A solvent bench keeps its switchgear in a nitrogen-swept box; design its floor, back and roof. Twelve a year. In mm from cabinet middle (x), front (y) and floor (z): end plates at x ±825.5; frame rails' rear faces at y 51, z 1,593–1,631 and 2,242–2,280. Drives need 188 ahead of the back; a robot arm passes at y 311.

Back (x, z): coolers at (±735, 1,936.5), each with two 110 ports 250 apart, M6 screws on 110 × 390 and a 16 lead boss; M32 glands (−770, 2,210), (−790, 1,660), (−732, 1,660); M6 earth bolts (−610, 2,130/2,050); 12.7 fire pipe (0, 2,223); gas taps (40/80, 2,225), the first backing up 60 mbar at 28 l/min.

Roof (x, y): 1 NPT hubs (−485, 232), (450, 232). Floor: 19.05 conduit of 15.8 bore, welded on from below, (−390, 64); 12 mm grommets (−462, 76), (6, 96), (78, 100), (462, 76).

Every joint in a swept box is a possible leak, so floor, back and roof come from one blank with two bends. The only seams left are at the front edges and the ends. The sheet is 1.52 mm 304, laser-cut with all its holes, which needs no tooling at 12 a year.

The channel is 1,651 mm long, 621 mm high and 239 mm deep. Its floor and roof each lap a frame rail by 5 mm, which gives the weld a face to run on. The back stands at y = 290, 21 mm ahead of the robot's arm. Inside, the drives then end at about y = 100, still behind the rails.

The gas taps are 3 mm holes. At 28 l/min the first one passes 66 m/s; with a flow coefficient of 0.6 that backs up ½ × 1.15 × 110² = 7 kPa, or 70 mbar, which is to be tested.

The cooler's lead hole is 17 mm, 0.5 mm clear round its boss.

CAD program (CadQuery, mm):

```python
"""Electrical box: floor, back and roof.

The origin lies at the cabinet's middle, on the back's rear face (y 290 from the cabinet's front)
and at the box's mid-height (z 1,936.5 from the floor); y runs to the rear, z up.
"""

import cadquery as cq

SKIN = 1.52
TANK_T = 1.9
TUBE = 38
TUBE_DEEP = 51
FIT = 0.2  # added to the diameter of the holes for the glands and the fire pipe
CLEAR = {3: 3.4, 4: 4.5, 5: 5.5, 6: 6.6, 10: 11}
NPT_ONE = 33.4
LINE_D = 12.7
STUB_BORE = 15.8
WIDTH, HEIGHT = 1730, 2280
LINTEL_Z = 1593
INNER = WIDTH / 2 - TUBE
SPAN = 2 * INNER
HEAD_Z = LINTEL_Z + TUBE
TOP_Z = HEIGHT - TUBE
MULLION_X = 390
SERVICE_LATCH = (78, 1554)
LOCK_X = 462
BOX_Y = 290
TEE = 25
FLOOR_PORT_H = 30
TAP_HOLE = 3
BOX_TAPS = ((40, 2225), (80, 2225))
CO2_AT = (0, 1150)
CO2_Z = HEIGHT - TANK_T - FLOOR_PORT_H - TEE
BACKPLATE_Z = (HEAD_Z + TOP_Z) / 2
BOX_LOW = HEAD_Z - 5
BOX_HIGH = TOP_Z + 5
HUBS = SUPPLY_AT, AGENT_AT = (-485, 232), (450, 232)  # conduits: the supply, and the line to the carbon dioxide's release valve
EARTH_AT = ((-610, 2130), (-610, 2050))
COOLER_X = 735
COOLER_HOLES = (110, 390)
COOLER_PORT = 110
COOLER_PORTS = 250
GLAND_D = 32
GLAND_AT = (("Cable", -770, 2210), ("Cable", -790, 1660), ("Power", -732, 1660))
LEAD_HOLE = 12
BOSS_D = 16
CONDUIT_AT = (-MULLION_X, 64)
ASTRAGAL_SENSOR_X = 6
BOX_GROMMETS = ((-LOCK_X, 76), (SERVICE_LATCH[0], 100), (LOCK_X, 76), (ASTRAGAL_SENSOR_X, 96))


def row(pitch, count, middle=0):
    return [middle + pitch * (k - (count - 1) / 2) for k in range(count)]


def grid(across, up, nx=2, ny=2, at=(0, 0)):
    return [(x, y) for x in row(across, nx, at[0]) for y in row(up, ny, at[1])]


def holes(body, d, places, plane):
    """Round holes through one thickness of the sheet, cut along the plane's normal."""
    return body.copyWorkplane(plane).pushPoints(places).circle(d / 2).cutBlind(SKIN)


def block(depth, height, radius):
    """A block across the whole box, from its open front, with its two back edges rounded."""
    return (
        cq.Workplane("XY")
        .box(SPAN - 2 * SKIN, depth, height, centered=(True, False, True))
        .translate((0, -deep, 0))
        .edges("|X and >Y")
        .fillet(radius)
    )


def seen_from(origin, places):
    return [(x - origin[0], y - origin[1]) for x, y in places]


h, deep = (BOX_HIGH - BOX_LOW) / 2, BOX_Y - TUBE_DEEP
back = cq.Workplane("XZ")
top = cq.Workplane("XY").workplane(offset=h - SKIN)
bottom = cq.Workplane("XY").workplane(offset=-h)

# sheet bent at an inside radius of one thickness
part = block(deep, 2 * h, 2 * SKIN).cut(block(deep - SKIN, 2 * (h - SKIN), SKIN))

part = holes(part, GLAND_D + FIT, [(x, z - BACKPLATE_Z) for _, x, z in GLAND_AT], back)
part = holes(part, CLEAR[6], seen_from((0, BACKPLATE_Z), EARTH_AT), back)
part = holes(part, LINE_D + FIT, [(CO2_AT[0], CO2_Z - BACKPLATE_Z)], back)
part = holes(part, TAP_HOLE, seen_from((0, BACKPLATE_Z), BOX_TAPS), back)
for at in grid(2 * COOLER_X, 0, 2, 1):
    part = holes(part, COOLER_PORT, grid(0, COOLER_PORTS, 1, 2, at), back)
    part = holes(part, CLEAR[6], grid(*COOLER_HOLES, at=at), back)
    part = holes(part, BOSS_D + 1, [at], back)
part = holes(part, NPT_ONE, seen_from((0, BOX_Y), HUBS), top)
part = holes(part, STUB_BORE, seen_from((0, BOX_Y), [CONDUIT_AT]), bottom)
part = holes(part, LEAD_HOLE, seen_from((0, BOX_Y), BOX_GROMMETS), bottom)

result = part
```
